A battery of up to 0.85 kg is strapped to the flat deck of a quadcopter and must not slide when the aircraft brakes or dives; this piece goes between them. The deck runs from y = -92 to 73.5 and is up to 49 mm wide. It narrows to 42 mm from y = -65.5 to -22 and from -4.5 to 41, where 15 mm straps go round it. Button screw heads, 5.7 mm across and 1.65 mm high, stand on the deck at x = ±14, y = -78.4; ±18, -13.2; and ±14.6, 63.2. Full throttle presses the battery down with 42 N. It is used outdoors, and 1,500 are needed a year.

Grip is the whole task, so the material comes first: EPDM rubber, which stands sun and weather. It is die-cut from 2 mm sheet. That thickness puts the 1.65 mm screw heads 0.35 mm below the surface, so the battery rests on rubber and not on steel.

Holes of 6 mm clear the four front and middle heads. The pad stops at about y = 58, short of the rear pair.

Its outline stays just inside the deck's edge and follows the two narrow places, 41.4 mm wide there, so the straps do not catch and lift a rubber edge.

Four long slots, 7 mm wide, take out about 3 g. The pressure is tiny, 42 N on several thousand square millimetres, so the lost area does not matter.

The model, in FreeCAD:

```python
"""Top pad."""

import math
import FreeCAD as App
import Part
from FreeCAD import Vector

PAD_T = 2
FRONT_POST = (14, -78.4)
MID_POST = (18, -13.2)
PAD_OUTLINE = [(8, -84.5), (9.5, -87.5), (17.5, -87.5), (21.7, -84), (24, -68), (20.7, -65.5), (20.7, -22), (24.3, -18.5), (24.3, -8),
               (20.7, -4.5), (20.7, 41), (23.5, 44), (23.5, 55), (19, 58), (8, 52)]
PAD_SLOTS = [[(4.7, -67.5), (11.7, -63.5), (11.7, -16.8), (8.5, -18), (7.3, -22.3), (4.7, -23.5)],
             [(4.7, -10), (7.3, -9), (8.5, -5.5), (11.7, -4.3), (11.7, 50.5), (4.7, 46.5)]]
PAD_HOLE = 6


def across(half):
    """A whole outline from its half at +x."""
    return [*half, *[(-x, y) for x, y in reversed(half)]]


def pair(*points):
    """Each point and its mirror image at -x."""
    return [(side * x, *rest) for x, *rest in points for side in (1, -1)]


def profile(points, radius):
    """A polygon on the XY plane, its corners rounded."""
    corners = [Vector(x, y, 0) for x, y in points]
    bends = []                                            # where each corner's arc starts, its middle and where it ends
    for a, b, c in zip(corners[-1:] + corners, corners, corners[1:] + corners[:1]):
        into, out = (b - a).normalize(), (c - b).normalize()
        turn = into.getAngle(out)
        reach = radius * math.tan(turn / 2)
        middle = b + (out - into).normalize() * (radius / math.cos(turn / 2) - radius)
        bends.append((b - into * reach, middle, b + out * reach))
    edges = []
    for (start, middle, end), following in zip(bends, bends[1:] + bends[:1]):
        edges.append(Part.Arc(start, middle, end).toShape())
        edges.append(Part.LineSegment(end, following[0]).toShape())
    return Part.Face(Part.Wire(edges))


pad = profile(across(PAD_OUTLINE), 0.5).extrude(Vector(0, 0, PAD_T))
for slot in PAD_SLOTS:
    for hand in (1, -1):
        pad = pad.cut(profile([(hand * x, y) for x, y in slot], 0.5).extrude(Vector(0, 0, PAD_T)))
for x, y in pair(FRONT_POST, MID_POST):
    pad = pad.cut(Part.makeCylinder(PAD_HOLE / 2, PAD_T, Vector(x, y, 0)))

result = pad
Part.show(result)
```
